Design the cap that closes the encoder end of an 80 mm servo motor and holds the encoder socket. Heights are from the flat metal shield on which it sits.

- Outline to follow the motor body: 80 mm across flats 52 wide, with fluted corners of 7.5 mm radius
- Rubber gasket between cap and shield: 1.5 mm free, to be squeezed to 1.15 and no further
- Four M3 x 14 screws with 7 mm washers, into threads at (35.5, -22) from the axis, every 90 degrees
- Four M4 screw heads, 7 mm across and 4 high, stand at (35.5, 22), every 90 degrees
- Inside: a cup 51.6 mm across and 14.5 high
- Socket facing rearward, centred 40.5 above the axis: body 19 x 8, 7 deep; flange 21 x 16 x 1.5, bedded in sealant, reaching down to two 2.2 x 7 tapping screws at 32.6, 7.6 either side
- 50 N pull on the socket
- Height up to 22 mm; up to 60 mm above the axis
- IP65, about 90 C, electrical enclosure; 10,000 a year

The cap combines a thin shell, screw pockets and a socket seat, and the volume carries a mould. Glass-filled PA6 of V0 grade bears the heat. Walls are 2 mm, but 1.7 mm round the notches at the rim and 1.0 mm beside the socket's flange, with 1 degree of draft.

The rear face lies 19 mm above the shield, which leaves 2.5 mm over the cup. Feet 1.15 mm high under the M3 screws touch the shield and stop the gasket at its set squeeze.

Notches 6 mm deep in the rim clear the M4 heads. Pockets 9 mm deep from the rear bring the M3 heads down, so 14 mm screws reach their threads. Both kinds open to the outside, and the inner wall passes round them, so all eight screws stay outside the sealed room.

The socket is too high for the body, so a hump 24 mm wide rises 8.2 mm over it. Its front slopes, and the core can form it in the line of draw. The socket's flange lies in a recess, and its two screws bite in blind bosses, which take the pull without opening a path for water.

CAD program (build123d, mm):

```python
"""Rear cover. z = 0 is its rim, 1.15 above the shield; z runs to the rear, and y up to the socket."""

from math import cos, radians, sin, tan
from build123d import *

FRAME, LENGTH = 80, 120
HALF = FRAME / 2
FLAT, FLUTE_R, EDGE_R = 52, 7.5, 1  # the four flats of the body, the flutes between them, their edges
FLANGE_T, HOUSING_L, SHIELD_T = 8, 89, 4
SHIELD_AT = FLANGE_T + HOUSING_L
SHIELD_BACK = SHIELD_AT + SHIELD_T
COVER_GAP = 1.15
COVER_AT = SHIELD_BACK + COVER_GAP
TIE_X, TIE_Y = 35.5, 22  # one of the four M4 screws at each end of the housing; the cover's screws are their mirror image
M3_CLEAR = 3.4
POST_PILOT = 1.75
COVER_L, COVER_WALL, DRAFT = LENGTH - COVER_AT, 2, 1
NOTCH_R, NOTCH_L, POCKET_L = 3.8, 6, 9  # notches over the shield's screws, pockets for its own
HUMP_W, HUMP_TOP_W, HUMP_H, HUMP_SIDE, HUMP_SLOPE = 24, 14, 8.2, 6, 9.2
SIGNAL_W = 19
SIGNAL_H = 8
SIGNAL_Y = 40.5
SIGNAL_RIM = 1
SIGNAL_SKIRT = 6
SIGNAL_FLANGE_T = 1.5
SIGNAL_SCREW_X = 7.6
SIGNAL_SCREW_Y = 32.6
SIGNAL_BOSS_D = 5
SIGNAL_BOSS_L = 9.4


def turn(point, angle):
    x, y = point[:2]
    return (x * cos(radians(angle)) - y * sin(radians(angle)), x * sin(radians(angle)) + y * cos(radians(angle)), *point[2:])


def lean(length, angle):
    """How far a face of that length leans at that draft."""
    return length * tan(radians(angle))


QUARTERS = (0, 90, 180, 270)
TIES = [turn((TIE_X, TIE_Y), a) for a in QUARTERS]
COVER_TIES = [turn((TIE_X, -TIE_Y), a) for a in QUARTERS]
SIGNAL_SCREWS = [(side * SIGNAL_SCREW_X, SIGNAL_SCREW_Y) for side in (-1, 1)]
UP = (Align.CENTER, Align.CENTER, Align.MIN)


def outline(points, plane=Plane.XY):
    """A closed outline through (u, v); (u, v, r) is a rounded corner."""
    with BuildSketch(plane) as sketch:
        Polygon(*[p[:2] for p in points], align=None)
        for u, v, r in (p for p in points if len(p) == 3):
            fillet(sketch.vertices().sort_by_distance((u, v, 0))[0], r)
    return sketch.sketch


def body_corners(inset=0):
    """The body's outline: four flats and four flutes."""
    half, flat = HALF - inset, FLAT / 2 - inset
    edge = (EDGE_R,) if not inset else ()
    return [turn(p, a) for a in QUARTERS for p in ((half, flat, *edge), (flat, flat, FLUTE_R + inset), (flat, half, *edge))]


def corner_cut(places, r, z=0):
    """The corner of a flat round each screw, open to both outer faces."""
    size = 20
    with BuildSketch(Plane.XY.offset(z)) as sketch:
        with Locations([tuple(v + (size / 2 - r) * (1 if v > 0 else -1) for v in p) for p in places]):
            RectangleRounded(size, size, r)
    return sketch.sketch


def cover_body():
    with BuildPart() as part:
        extrude(outline(body_corners()), amount=COVER_L)
        draft(part.faces().sort_by(Axis.Z)[1:-1], Plane.XY, DRAFT)
        fillet(part.faces().sort_by(Axis.Z)[-1].edges(), 0.6)
    return part.part


def cover_hump(sloped=True):
    """The hump over the encoder socket; sloped=False, which is not used here, leaves out its sloping front."""
    w, top, root = HUMP_W / 2, HUMP_TOP_W / 2, HALF - 3
    half = [(w, root), (w, HALF + HUMP_SIDE, 1), (top, HALF + HUMP_H, 3)]
    with BuildPart() as part:
        extrude(outline(half + [(-p[0], *p[1:]) for p in half[::-1]]), amount=COVER_L, taper=DRAFT)
        if sloped:
            split(bisect_by=hump_slope(0), keep=Keep.TOP)
    return part.part


def hump_slope(depth):
    """The hump's front face, or a plane that far inside it."""
    return Plane(origin=(0, HALF, 0), z_dir=(0, -HUMP_SLOPE, HUMP_H)).offset(depth)


def signal_flange(play=0, z=0):
    """The outline of the encoder socket's flange."""
    with BuildSketch(Plane.XY.offset(z)) as sketch:
        with Locations((0, SIGNAL_Y - SIGNAL_SKIRT / 2)):
            RectangleRounded(SIGNAL_W + 2 * (SIGNAL_RIM + play), SIGNAL_H + SIGNAL_SKIRT + 2 * (SIGNAL_RIM + play), 2.5 + play)
    return sketch.sketch


def cover_room():
    """The inside of the cover, which passes round the eight screws."""
    with BuildPart() as part:
        with BuildSketch():
            add(outline(body_corners(COVER_WALL)))
            add(corner_cut(TIES + COVER_TIES, NOTCH_R + COVER_WALL - 0.2), mode=Mode.SUBTRACT)
            fillet(vertices().filter_by(lambda v: max(abs(v.X), abs(v.Y)) > HALF - COVER_WALL - 0.01), 1.5)
        extrude(amount=COVER_L - COVER_WALL, taper=DRAFT)
        extrude(signal_flange(COVER_WALL, COVER_L), amount=-COVER_WALL - SIGNAL_FLANGE_T, taper=DRAFT, mode=Mode.SUBTRACT)  # the wall steps in under the socket's flange
        with Locations([(*p, COVER_L - SIGNAL_BOSS_L) for p in SIGNAL_SCREWS]):
            Cone(SIGNAL_BOSS_D / 2, SIGNAL_BOSS_D / 2 + lean(SIGNAL_BOSS_L, DRAFT), SIGNAL_BOSS_L, align=UP, mode=Mode.SUBTRACT)
    return part.part


def cover_notches():
    """Room for the heads of the shield's screws, and the cored holes behind them."""
    with BuildPart() as part:
        extrude(corner_cut(TIES, NOTCH_R + lean(NOTCH_L, DRAFT)), amount=NOTCH_L, taper=DRAFT)
        with Locations([(*turn((TIE_X - 0.6, TIE_Y - 0.6), a), NOTCH_L) for a in QUARTERS]):
            Cone(2.6, 2.4, COVER_L - COVER_WALL - NOTCH_L, align=UP)
    return part.part


def cover_openings():
    """All that opens to the rear: screw pockets, their holes, and the window of the encoder socket."""
    floor = COVER_L - POCKET_L
    with BuildPart() as window:
        with BuildSketch(Plane.XY.offset(COVER_L)):
            with Locations((0, SIGNAL_Y)):
                RectangleRounded(SIGNAL_W + 0.4, SIGNAL_H + 0.4, 1.6)
        extrude(amount=-COVER_L, taper=DRAFT / 2)
        split(bisect_by=hump_slope(COVER_WALL), keep=Keep.TOP)
        extrude(signal_flange(0.15, COVER_L), amount=-SIGNAL_FLANGE_T)
        with Locations([(*p, COVER_L - SIGNAL_BOSS_L + 1.2) for p in SIGNAL_SCREWS]):  # blind, so that no water passes the screws
            Cone(POST_PILOT / 2 - 0.07, POST_PILOT / 2, SIGNAL_BOSS_L - SIGNAL_FLANGE_T - 1.2, align=UP)
    with BuildPart() as part:
        extrude(corner_cut(COVER_TIES, NOTCH_R - 0.2, floor), amount=POCKET_L, taper=-DRAFT)
        with Locations([(x, y, -COVER_GAP) for x, y in COVER_TIES]):
            Cone(M3_CLEAR / 2, M3_CLEAR / 2 + 0.1, floor + COVER_GAP, align=UP)
        add(window.part)
    return part.part


with BuildPart() as part:
    add(cover_body())
    add(cover_hump())
    with BuildSketch():  # feet under the screws set the gasket's squeeze
        add(outline(body_corners()))
        add(corner_cut(COVER_TIES, NOTCH_R - 0.2), mode=Mode.INTERSECT)
    extrude(amount=-COVER_GAP)
    add(cover_room(), mode=Mode.SUBTRACT)
    add(cover_notches(), mode=Mode.SUBTRACT)
    add(cover_openings(), mode=Mode.SUBTRACT)

result = part.part
```
